This one-piece tray carries loose chip modules and stacks on trays of its own kind. Datum: tray centre, skirt foot at z = 0; sizes in mm.

- At least 45 modules, 15 x 17.5 x 2.2, dropped in up to 1 off centre and lifted straight out.
- Body 315 x 135.9, top at 7.62, shoulder at 5.62. Lip 311.15 x 132.08, recess 311.66 x 132.59, flanks 7 degrees.
- End tabs 92.1 long, centred on x = 9.2, reaching y = ±161.3; 2 thick, 3.5 at the hook.
- Finger notches 25.4 x 2.54 in both long sides at y = ±110.5.
- Corner chamfer 3 at +x, -y. Scallop R4.75, 0.8 deep, at +x, y = 0.
- A 10 mm suction cup lifts the empty tray at its centre.
- 100 N on the stack must not reach the modules; stacked pairs get inverted.
- 48 hours at 125 °C, rated for -40 to 150 °C; 1e4 to 1e11 ohms; 180 g at most.
- 100,000 a year.

Fine detail on both faces and 100,000 trays a year point to injection moulding, with every feature open upward or downward so that the tool pulls straight. Carbon-filled PEI drains charge and stays stiff at 125 °C.

Five columns by eleven rows give 55 pockets and put one at the centre, where a closed floor takes the cup. Each mouth is 1.6 mm larger than the module on each side and slopes to a wall with 0.2 mm of play. A 1 mm ledge carries the rim at z = 3.3.

A nest 0.6 mm deep under each pocket catches the module below when a stacked pair is inverted. Upright, the nest's face is 0.82 mm above that module. Ribs underneath stop 0.1 mm above the 2 mm fences of the next tray, so a pressed deck lands on those and not on modules.

The deck is 2.3 mm thick and cored from below; with windows in the outer pockets the tray weighs about 140 g.

CAD program (build123d, mm):

```python
"""Tray."""

from math import atan2, degrees, radians, tan
from build123d import *

WIDTH, LENGTH, HEIGHT = 135.9, 315, 7.62
SHOULDER = 5.62  # the step of JEDEC's low-stacking matrix tray, under a lip of 2.00; the normal type has 6.35
CORNER_R, EDGE_R = 1.6, 0.3
PIN1, PIN1_CHAMFER = (WIDTH / 2, -LENGTH / 2, 0), 3
SCALLOP_R, SCALLOP_DEPTH = 4.75, 0.8  # for the orienting pin
DRAFT, FLANK = 1, 7  # degrees: plain walls; stacking faces and fences
LIP = (132.08, 311.15)
RECESS = (132.59, 311.66)
LIP_TOP, LIP_R, LIP_INSIDE_R = 1, 1.5, 0.5
PIN1_EXTRA_R = 1  # lip and recess turn wider behind the chamfer
VENT_WIDTH, VENT_Y = 5, 75
TAB_LENGTH, TAB_REACH, TAB_INSET, TAB_R, TAB_ROOT_R = 92.1, 3.8, 12.7, 2.54, 0.8
TAB_X = WIDTH / 2 - TAB_INSET - TAB_LENGTH / 2  # the far tab is in line with the near one
TAB_THICK, HOOK_HEIGHT, HOOK_WIDTH = 2, 3.5, 2.5  # hook under the tab
BEVEL_WIDTH, BEVEL_ANGLE = 1.3, 30  # the hook's lead-in
FIELD, FIELD_DEPTH, FIELD_MARGIN = (86, 3.7), 0.2, 0.6  # sunk marking field
NOTCH_LENGTH, NOTCH_HEIGHT, NOTCH_INSET = 25.4, 2.54, 34.3
NOTCH_TOP_R, NOTCH_FOOT_R = 1, 1.5
MODULE = (15, 17.5)
COLUMNS, ROWS, PITCH_X, PITCH_Y = 5, 11, 24.8, 27.7
DECK, LEAD_IN = 5.2, 1.4
PLAY, WALL_TOP = 0.2, 4.3  # the module's play a side, and the locating wall under the lead-in
SEAT, FLOOR, LEDGE = 3.3, 3, 1  # the ledge carries the module by its rim
WINDOW_INSET, WINDOW_R = 1.2, 1  # from the module's edge
CLOSED_CELLS, FLOOR_THICK = 3, 2  # the central 3 x 3 keep their floors, each for a suction cup of up to 12 mm
FENCE_THICK, FENCE_HEIGHT, LONG_FENCE, SHORT_FENCE = 1.3, 2, 18.7, 7.4
GROOVE_DEPTH = 1  # a rib runs under each groove
UNDERSIDE, ROOT_R = 2.9, 0.5  # cored deck
RIB_THICK, RIB_GAP = 1.8, 0.1  # a rib under each line of fences
RIB_FOOT = DECK + FENCE_HEIGHT + RIB_GAP - SHOULDER
NEST_FOOT, CAPTURE, NEST_WALL, NEST_R = 0.1, 0.7, 1.8, 1.5  # rim, capture face and outside
NEST_PLAY, NEST_CHAMFER = 0.3, 0.3
CELLS = GridLocations(PITCH_X, PITCH_Y, COLUMNS, ROWS).locations


def downward(sketch, top, bottom, angle):
    """The sketch laid at the height top and drawn down to bottom, narrowing by angle."""
    with BuildPart() as prism:
        extrude(sketch, top - bottom, taper=angle)
    return prism.part.mirror(Plane.XY.offset(top / 2))


def module_outline(margin, radius=0):
    """The module's outline, grown by margin on each side."""
    with BuildSketch() as outline:
        Rectangle(MODULE[0] + 2 * margin, MODULE[1] + 2 * margin)
        if radius:
            fillet(outline.vertices(), radius)
    return outline.sketch


def stacking_outline(size, radius):
    """A rounded rectangle that turns wider at the pin 1 corner."""
    with BuildSketch() as outline:
        Rectangle(*size)
        fillet(outline.vertices().sort_by_distance(PIN1)[1:], radius)
        fillet(outline.vertices().sort_by_distance(PIN1)[0], radius + PIN1_EXTRA_R)
    return outline.sketch


def frame():
    """The JEDEC blank: body, tabs, lip, recess and notches."""
    tip, hook = LENGTH / 2 + TAB_REACH, SHOULDER - HOOK_HEIGHT
    lip_wall = LIP_TOP + (HEIGHT - SHOULDER) * tan(radians(FLANK))
    with BuildSketch() as body:
        Rectangle(WIDTH, LENGTH)
        chamfer(body.vertices().sort_by_distance(PIN1)[0], PIN1_CHAMFER)
        fillet(body.vertices(), CORNER_R)
    with BuildSketch() as tabs, Locations((TAB_X, 0)):
        Rectangle(TAB_LENGTH + 2 * TAB_R, LENGTH)
        RectangleRounded(TAB_LENGTH, 2 * tip, TAB_R)
        fillet(tabs.vertices().sort_by_distance((TAB_X, 0, 0))[:4], TAB_ROOT_R)
    with BuildSketch() as fields, Locations((TAB_X, 0)):
        with GridLocations(0, 2 * (tip - FIELD_MARGIN) - FIELD[1], 1, 2):
            Rectangle(*FIELD)
    with BuildSketch() as vents:
        with GridLocations(LIP[0], 2 * VENT_Y, 2, 2):
            Rectangle(VENT_WIDTH, VENT_WIDTH)
        with Locations((LIP[0] / 2, 0), (TAB_X, -LIP[1] / 2)):
            Rectangle(VENT_WIDTH, VENT_WIDTH)

    with BuildPart() as blank:
        # End tabs, each with a bevelled hook
        add(downward(tabs.sketch, SHOULDER, hook, DRAFT))
        with BuildSketch(Plane.YZ), Locations((0, hook)):
            Trapezoid(2 * (tip - HOOK_WIDTH), HOOK_HEIGHT - TAB_THICK, 90 - DRAFT, align=(Align.CENTER, Align.MIN))
            for end in (-1, 1):
                Polygon((end * (tip - BEVEL_WIDTH), 0), (end * tip, 0),
                        (end * tip, BEVEL_WIDTH * tan(radians(BEVEL_ANGLE))), align=None)
        extrude(amount=WIDTH / 2, both=True, mode=Mode.SUBTRACT)

        # Body, with the scallop and the marking fields
        add(downward(body.sketch, SHOULDER, 0, DRAFT))
        with Locations((WIDTH / 2 + SCALLOP_R - SCALLOP_DEPTH, 0, SHOULDER / 2)):
            Cone(SCALLOP_R + SHOULDER * tan(radians(DRAFT)), SCALLOP_R, SHOULDER, mode=Mode.SUBTRACT)
        fillet(blank.edges().group_by(Axis.Z)[-1], EDGE_R)
        add(downward(fields.sketch, SHOULDER, SHOULDER - FIELD_DEPTH, FLANK), mode=Mode.SUBTRACT)

        # Stacking lip round the deck, broken by vents
        with BuildSketch(Plane.XY.offset(SHOULDER)):
            add(stacking_outline(LIP, LIP_R))
        extrude(amount=HEIGHT - SHOULDER, taper=FLANK)
        fillet(blank.edges().group_by(Axis.Z)[-1], EDGE_R)
        inside = stacking_outline([side - 2 * lip_wall for side in LIP], LIP_INSIDE_R)
        add(downward(inside, HEIGHT, DECK, FLANK), mode=Mode.SUBTRACT)
        add(downward(vents.sketch, HEIGHT, SHOULDER, FLANK), mode=Mode.SUBTRACT)

        # Bottom recess; the skirt is rounded to spare the dry bag, and notched
        extrude(stacking_outline(RECESS, LIP_R), UNDERSIDE, taper=FLANK, mode=Mode.SUBTRACT)
        fillet(blank.edges().group_by(Axis.Z)[0], EDGE_R)
        with BuildSketch(Plane.YZ) as notches:
            with GridLocations(LENGTH - 2 * NOTCH_INSET - NOTCH_LENGTH, 0, 2, 1):
                Trapezoid(NOTCH_LENGTH, NOTCH_HEIGHT, 90 - DRAFT, align=(Align.CENTER, Align.MIN))
            Rectangle(LENGTH, NOTCH_HEIGHT, align=(Align.CENTER, Align.MAX))
            fillet(notches.vertices().group_by(Axis.Y)[-1], NOTCH_TOP_R)
            fillet(notches.vertices().group_by(Axis.Y)[1].sort_by(Axis.X)[1:-1], NOTCH_FOOT_R)
        extrude(amount=WIDTH, both=True, mode=Mode.SUBTRACT)
    return blank.part


def fence(width, length):
    """A fence standing on z = 0, rounded at its tip and at its root."""
    with BuildPart() as wall:
        Box(PITCH_X, PITCH_Y, DECK, align=(Align.CENTER, Align.CENTER, Align.MAX))
        with BuildSketch():
            Rectangle(width, length)
        extrude(amount=FENCE_HEIGHT, taper=FLANK)
        deck, tip = wall.faces().filter_by(Plane.XY).sort_by(Axis.Z)[1:]
        fillet(deck.inner_wires()[0].edges() + tip.edges(), EDGE_R)
        split(bisect_by=Plane.XY)
    return wall.part


def grooves():
    """The stretches of the grid lines that lie between the fences' roots."""
    across = (PITCH_X - FENCE_THICK - SHORT_FENCE) / 2
    with BuildSketch() as gaps:
        with GridLocations(PITCH_X, PITCH_Y, COLUMNS + 1, ROWS):
            Rectangle(FENCE_THICK, PITCH_Y - LONG_FENCE - 2 * EDGE_R)
        with GridLocations(PITCH_X, PITCH_Y, COLUMNS, ROWS + 1), GridLocations(SHORT_FENCE + across, 0, 2, 1):
            Rectangle(across - 2 * EDGE_R, FENCE_THICK)
    return downward(gaps.sketch, DECK, DECK - GROOVE_DEPTH, FLANK)


def nest():
    """The boss that hangs under a pocket."""
    return downward(module_outline(NEST_WALL, NEST_R), UNDERSIDE, NEST_FOOT, FLANK)


def cell_room(hollow_top):
    """What the mould keeps free in one cell, from above and from below."""
    with BuildPart() as room:
        # Coring between the nest and the ribs
        with BuildSketch(Plane.XY.offset(RIB_FOOT)):
            RectangleRounded(PITCH_X - RIB_THICK, PITCH_Y - RIB_THICK, NEST_R)
        extrude(amount=UNDERSIDE - RIB_FOOT, taper=DRAFT)
        add(nest(), mode=Mode.SUBTRACT)
        fillet(room.edges().group_by(Axis.Z)[-1], ROOT_R)

        # Pocket: lead-in, locating wall, and relief inside the ledge
        add(downward(module_outline(PLAY + LEAD_IN), DECK, WALL_TOP, degrees(atan2(LEAD_IN, DECK - WALL_TOP))))
        add(downward(module_outline(PLAY), WALL_TOP, SEAT, DRAFT))
        add(downward(module_outline(-LEDGE, WINDOW_R), SEAT, FLOOR, FLANK))

        # Nest: chamfer, locating wall, and hollow inside the capture face
        with BuildSketch(Plane.XY.offset(NEST_FOOT)):
            add(module_outline(NEST_PLAY + NEST_CHAMFER))
        extrude(amount=NEST_CHAMFER, taper=45)
        with BuildSketch(Plane.XY.offset(NEST_FOOT + NEST_CHAMFER)):
            add(module_outline(NEST_PLAY))
        extrude(amount=CAPTURE - NEST_FOOT - NEST_CHAMFER, taper=DRAFT)
        with BuildSketch(Plane.XY.offset(CAPTURE)):
            add(module_outline(-WINDOW_INSET, WINDOW_R))
        extrude(amount=hollow_top - CAPTURE, taper=DRAFT)
    return room.part


closed = GridLocations(PITCH_X, PITCH_Y, CLOSED_CELLS, CLOSED_CELLS).locations
windowed = [cell for cell in CELLS if cell not in closed]
end_fence = (LONG_FENCE + FENCE_THICK) / 2
with BuildSketch() as ribbed:
    RectangleRounded(COLUMNS * PITCH_X + RIB_THICK, ROWS * PITCH_Y + RIB_THICK, NEST_R)

# Long fences bridge the rows and are halved at the ends; short ones stand at mid-side
fences = [
    *GridLocations(PITCH_X, PITCH_Y, COLUMNS + 1, ROWS - 1) * fence(FENCE_THICK, LONG_FENCE),
    *GridLocations(PITCH_X, ROWS * PITCH_Y + FENCE_THICK - end_fence, COLUMNS + 1, 2) * fence(FENCE_THICK, end_fence),
    *GridLocations(PITCH_X, PITCH_Y, COLUMNS, ROWS + 1) * fence(SHORT_FENCE, FENCE_THICK)]

with BuildPart() as tray:
    add(frame())

    # Stock for the ribs and nests underneath, fences on top
    add(downward(ribbed.sketch, UNDERSIDE, RIB_FOOT, DRAFT))
    fillet(tray.edges().group_by(Axis.Z).group(UNDERSIDE), EDGE_R)
    with Locations(CELLS):
        add(nest())
    with Locations((0, 0, DECK)):
        add(fences)

    # Grooves and cells: windowed, but for the pick-up cells
    add([grooves(), *Locations(windowed) * cell_room(FLOOR), *Locations(closed) * cell_room(FLOOR - FLOOR_THICK)],
        mode=Mode.SUBTRACT)

result = tray.part
```
